The lead of a small toy motor leaves its plastic case through a round hole, 4.2 mm across, in a wall that is 1.1 to 1.3 mm thick round the hole, since its inside is curved. The lead is two separate insulated cores, each 1.2 mm in diameter, lying side by side. Without protection the hole's edge would chafe them, and tugs on the lead would reach the solder joints inside.

Please design what sits in that hole. It goes in from outside, before the motor is put into the case, and must not fall out when the lead is handled. A moving part passes near the lead outside, so stay within 1 mm of the wall there. Inside you have 2.5 mm from the wall's outer face. There may be traces of grease. We need 50,000 a year.

Something soft has to fill the hole, grip two cores and push in from one side. I press it in NBR, which puts up with grease and folds enough to pass the hole.

The neck is 4.2 mm in diameter, like the hole, and 1.2 mm long, the middle of the wall's range. Outside, a 5.2 mm flange only 0.5 mm thick stops it from going through. Inside, a 5.0 mm barb tapers over 0.8 mm, so it leads itself in and then catches behind the wall. The total depth from the wall's outer face is 2.0 mm.

One flat slot, 2.4 x 1.1 mm, takes both cores. It is as wide as the pair and 0.1 mm thinner than a core, so the rubber presses on them, but only lightly. At 0.05 mm a side, rubber of some 4 N/mm² presses with about 0.2 N per mm, along four lines 2.5 mm long: 2 N in all. With a friction of 0.5 the cores slip at about 1 N, and sooner with grease. The squeeze alone would therefore stop the chafing but not a tug by hand, which easily reaches 10 N. So I have the grommet bonded as well, on surfaces wiped free of grease: a drop of thin cyanoacrylate on the neck as it is pushed in, and another into the slot once the motor is in its case. The slot's round ends hold each core over half its girth, 1.9 mm, and 2.5 mm long, which makes 9.4 mm² for the two. A tug of 10 N loads that with 1.1 N/mm², and the neck, with at least 14 mm² in the hole, with less. On clean NBR, ABS and PVC this glue usually holds some 5 N/mm², so the bond should withstand such a tug. The rubber itself gives, though: its shear stiffness is a third of 4 N/mm², or 1.3, so a mean load of 0.9 N/mm² shifts the cores by some 0.7 mm across the 1 mm or so of rubber round them. Taut cores would pass the tug on, so at least 1 mm of slack is left in them inside the case before the slot is glued. That should keep the tug from the solder joints. The cores must be insulated in PVC, since polyethylene and silicone hardly take the glue. How hard a tug the bonded grip withstands has to be tested. The barb is a small undercut that the rubber strips over, so the mould needs no side cores.

The part in build123d (millimetres):

```python
"""Grommet. Sits in the case's wall, from z = 0 up, and grips both cores."""

from build123d import *

M = 8.0                         # the slot's cut runs so far each way, right through the part
CASE_FLOOR, GROMMET, CORE = 1.2, 4.2, 1.2   # the neck's length; the diameters of the hole and of one core


def turned(*points):
    """A solid of revolution about Z from (radius, z) points."""
    with BuildPart() as body:
        with BuildSketch(Plane.XZ):
            Polygon(*points, align=None)
        revolve(axis=Axis.Z)
    return body.part


r, flange, barb = GROMMET / 2, 0.5, 0.8
with BuildPart() as grommet:
    add(turned((0, -flange), (r + 0.5, -flange), (r + 0.5, 0), (r, 0), (r, CASE_FLOOR), (r + 0.4, CASE_FLOOR), (r - 0.1, CASE_FLOOR + barb), (0, CASE_FLOOR + barb)))
    with BuildSketch():
        SlotOverall(2 * CORE, CORE - 0.1)   # the squeeze holds only 1 N: the cores are bonded in here, and the neck in its hole
    extrude(amount=M, both=True, mode=Mode.SUBTRACT)

result = grommet.part
```
